The upper arm of a desktop robot is a pair of plates 25 mm apart, and this is the one that the shoulder servo drives. With the shoulder axis as datum, the servo's horn lies against the outer face: 20 mm across, four M3 threads on a 14 mm circle, and a centre screw that must be reachable from the inner side once the arm is on. The elbow is 130 mm away and turns in a flanged ball bearing, 9 mm outside, pushed in from the outer face. The two plates are tied together with M3 pillars. A stalled servo puts 1.08 N·m into the horn. Low weight matters, since the shoulder lifts it. We build 1,500 robots a year.

This plate alone passes the servo's torque to the arm, and every gram has to be lifted. It is laser-cut from 2 mm 6061-T6, 155 mm long.

Round the shoulder it has a 16 mm radius, which covers the horn. Four 3.2 mm holes fit the horn's screws, and each carries 1.08 / (4 × 0.007) = 39 N in a stall. A 6.5 mm hole in the middle lets a key reach the servo's centre screw.

The elbow's seat is reamed to 8.99 mm for a light press, with a lead-in on the outer face, where the bearing enters. The 9 mm end radius leaves 4.5 mm of metal round it. Between the ends the plate is about 25 mm deep, and a 34 × 11 mm window takes out 2 g. Two pillar holes, 23 and 81 mm along, tie it to its partner.

The part in CadQuery (millimetres):

```python
"""Near upper arm."""

import math
import cadquery as cq

T = 2.0
CORNER_R = 1.5
CLEAR = {2: 2.2, 3: 3.2, 4: 4.4}
LEAD_IN = 0.3
F684 = dict(bore=4, outside=9, width=4, inner=5.6, flange=10.3, lip=1.0, corner=0.1)
PRESS = 0.01  # seats are reamed this much under the bearing (N7)
SEAT4 = F684["outside"] - PRESS
HORN_PCD = 14
HORN_ACCESS_D = 6.5
UPPER_ARM = 130
UPPER_OUTLINE = [(0, 0, 16), (19, -8.5), (40, -4), (83, -4), (UPPER_ARM, 0, 9), (83, 18.5), (40, 21), (17, 19.5)]
UPPER_WINDOW_AT, UPPER_WINDOW, UPPER_WINDOW_TILT = (56.5, 9.5), (34, 11), -2
UPPER_STANDOFFS = [(23, 12), (81, 2)]


def reach(origin, angle, point):
    """A point of a link that lies at origin, turned by angle."""
    c, s = math.cos(math.radians(angle)), math.sin(math.radians(angle))
    return (origin[0] + point[0] * c - point[1] * s, origin[1] + point[0] * s + point[1] * c)


def outline(nodes, corner=CORNER_R):
    """A sheet drawn counter-clockwise through corners (x, y) and tangent round the ends (x, y, radius)."""
    ring = [(*node, 0)[:3] for node in nodes]
    sides = []
    for a, b in zip(ring, ring[1:] + ring[:1]):
        heading = math.atan2(b[1] - a[1], b[0] - a[0]) + math.asin((a[2] - b[2]) / math.dist(a[:2], b[:2]))
        sides.append(math.degrees(heading) - 90)
    face = cq.Workplane("XY").moveTo(*reach(ring[0], sides[-1], (ring[0][2], 0)))
    for k, (a, b) in enumerate(zip(ring, ring[1:] + ring[:1])):
        if a[2]:
            middle = sides[k - 1] + (sides[k] - sides[k - 1]) % 360 / 2
            face = face.threePointArc(reach(a, middle, (a[2], 0)), reach(a, sides[k], (a[2], 0)))
        face = face.lineTo(*reach(b, sides[k], (b[2], 0)))
    corners = [node for node in nodes if len(node) == 2]
    return (
        face.close()
        .extrude(T)
        .edges("|Z")
        .filter(lambda e: any(math.dist((e.Center().x, e.Center().y), c) < 0.01 for c in corners))
        .fillet(corner)
    )


def upper_arm_blank():
    window = (
        cq.Workplane("XY")
        .rect(*UPPER_WINDOW)
        .extrude(T)
        .edges("|Z")
        .fillet(CORNER_R)
        .rotate((0, 0, 0), (0, 0, 1), UPPER_WINDOW_TILT)
        .translate((*UPPER_WINDOW_AT, 0))
    )
    return outline(UPPER_OUTLINE, 8).cut(window)


plate = (
    upper_arm_blank()
    .faces(">Z")
    .workplane(origin=(0, 0, T))
    .pushPoints(UPPER_STANDOFFS)
    .hole(CLEAR[3])
    .faces(">Z")
    .workplane(origin=(0, 0, T))
    .polarArray(HORN_PCD / 2, 0, 360, 4)
    .hole(CLEAR[3])
    .faces(">Z")
    .workplane(origin=(0, 0, T))
    .hole(HORN_ACCESS_D)
)

# Reamed bearing seat, with a lead-in on the face that the bearing enters by.
plate = (
    plate.faces(">Z")
    .workplane(origin=(UPPER_ARM, 0, T))
    .cskHole(SEAT4, SEAT4 + 2 * LEAD_IN, 90)
)

result = plate
```
